Two of these drive each toy quadcopter, turning anticlockwise seen from above, so 200,000 are needed a year. Measured from the motor's front face, a plain 1 mm shaft stands 5 mm high, a fixed clip rises 0.95 mm between radii 2.9 and 5.4, and a duct of 47 mm bore surrounds the propeller. It must lift 12 g at 26,000 rpm and about 21 g at 35,000, run safely at 36,500 with 1.1 mN m on the shaft, bump into curtains and fingers, and come off by hand when it is worn.

Bumps and fingers call for a blade that bends and returns, so it is moulded in polypropylene.

At 43 mm across, the tips clear the duct by about 2 mm. Two blades twist from 30° at the root to 11° at the tip, which gives a pitch of about 26 mm over most of the span. Their edges thin to 0.3 mm, while the middle stays at about 0.8 mm or more. At 36,500 rpm a blade of about 0.085 g pulls on its root with some 15 N, or about 4 MPa, which PP stands easily.

The bore is blind and bottoms on the shaft's end. That sets the height without a gauge and leaves 0.65 mm over the clip. It is 0.97 mm wide over its last 2 mm only: enough to press on the shaft, short enough for fingers to pull off. A wider guide below leads the shaft in. The 7 mm hub is cored from below to a side wall of 0.8 mm.

The part in CadQuery (millimetres):

```python
"""Anticlockwise propeller."""

import math
import cadquery as cq

DRAFT = 0.6  # degrees, injection mouldings
PP_WALL = 0.75
LEAD_IN = 0.3
PROP_D, BLADES = 43, 2
HUB_D, HUB_H, HUB_CAP = 7, 5.2, 2.5
HUB_DIMPLE_D, HUB_DIMPLE_H = 1.2, 0.7
HUB_BORE, HUB_GUIDE_D, HUB_GRIP_L = 0.97, 1.1, 2  # for a plain 1 mm shaft; a short grip, so that fingers pull it off
HUB_SEAT = 3.4  # the bore is blind, and bottoms on the shaft's end
HUB_BOSS_D, HUB_CORE_H = 2.6, 3
BLADE_EDGE, BLADE_NOSE, BLADE_TAIL = 0.3, 0.05, 0.15  # both edges run out to 0.3, over these shares of the chord
BLADE_WALL = 0.76  # least thickness between the bevels, measured along Z; square to the steep root it is about 0.62
CAMBER = 0.05
BLADE = ((2.8, 3.6, 30, 1.5, 1.1), (5.5, 5.4, 30, 1.95, 0.95), (9, 7.4, 24, 2.05, 0.9), (13, 8.4, 18, 1.8, 0.85),
         (17, 8, 14, 1.45, 0.8), (19.8, 6.2, 12, 1.15, 0.8), (PROP_D / 2 - 0.1, 2.6, 11, 0.95, 0.8))


def lean(height, angle=DRAFT):
    """What a wall of that height gains by its draft."""
    return height * math.tan(math.radians(angle))


def turned(*points):
    """The solid that an outline of (radius, height) sweeps about Z."""
    return cq.Workplane("XZ").polyline(points).close().revolve(360, (0, 0, 0), (0, 1, 0))


def pin(diameter, start, end, angle=DRAFT):
    """A drafted pin that has this diameter at the height start and narrows toward end."""
    return turned((0, start), (diameter / 2, start), (diameter / 2 - lean(abs(end - start), angle), end), (0, end))


def camber_line(row, y):
    """Height of a blade's middle surface, y ahead of its centre line."""
    _, chord, angle, height, _ = row
    return height + lean(y, angle) + CAMBER * chord * (1 - (2 * y / chord) ** 2)


def blade_section(row):
    radius, chord, _, _, thick = row
    stations = ((-chord / 2, BLADE_EDGE), (chord * (BLADE_TAIL - 0.5), BLADE_WALL), (0, thick),
                (chord * (0.5 - BLADE_NOSE), BLADE_WALL), (chord / 2, BLADE_EDGE))
    upper, lower = ([(y, camber_line(row, y) + side * t / 2) for y, t in stations] for side in (1, -1))
    return (
        cq.Workplane("YZ", origin=(radius, 0, 0))
        .moveTo(*upper[1])
        .threePointArc(upper[2], upper[3])
        .lineTo(*upper[4])
        .lineTo(*lower[4])
        .lineTo(*lower[3])
        .threePointArc(lower[2], lower[1])
        .lineTo(*lower[0])
        .lineTo(*upper[0])
        .close()
        .val()
    )


def blade():
    return cq.Workplane(obj=cq.Solid.makeLoft([blade_section(row) for row in BLADE]))


def make_anticlockwise_propeller():
    """Origin: the middle of the hub's underside."""
    propeller = (
        cq.Workplane("XZ")
        .lineTo(HUB_D / 2, 0)
        .lineTo(HUB_D / 2, HUB_H - HUB_CAP)
        .ellipseArc(HUB_D / 2, HUB_CAP, 0, 90)
        .close()
        .revolve(360, (0, 0, 0), (0, 1, 0))
    )
    for i in range(BLADES):
        propeller = propeller.union(blade().rotate((0, 0, 0), (0, 0, 1), i * 360 / BLADES))
    propeller = propeller.cut(
        turned((HUB_BOSS_D / 2, 0), (HUB_D / 2 - PP_WALL - 0.05, 0), (HUB_D / 2 - PP_WALL - 0.15, HUB_CORE_H - 0.4),
               (HUB_D / 2 - PP_WALL - 0.5, HUB_CORE_H), (HUB_BOSS_D / 2 + 0.05, HUB_CORE_H)))
    guide = HUB_SEAT - HUB_GRIP_L
    propeller = propeller.cut(
        turned((0, 0), (HUB_GUIDE_D / 2 + LEAD_IN, 0), (HUB_GUIDE_D / 2, LEAD_IN), (HUB_GUIDE_D / 2, guide - LEAD_IN),
               (HUB_BORE / 2, guide), (HUB_BORE / 2, HUB_SEAT), (0, HUB_SEAT)))
    return propeller.cut(pin(HUB_DIMPLE_D, HUB_H, HUB_H - HUB_DIMPLE_H, 5))


result = make_anticlockwise_propeller()
```
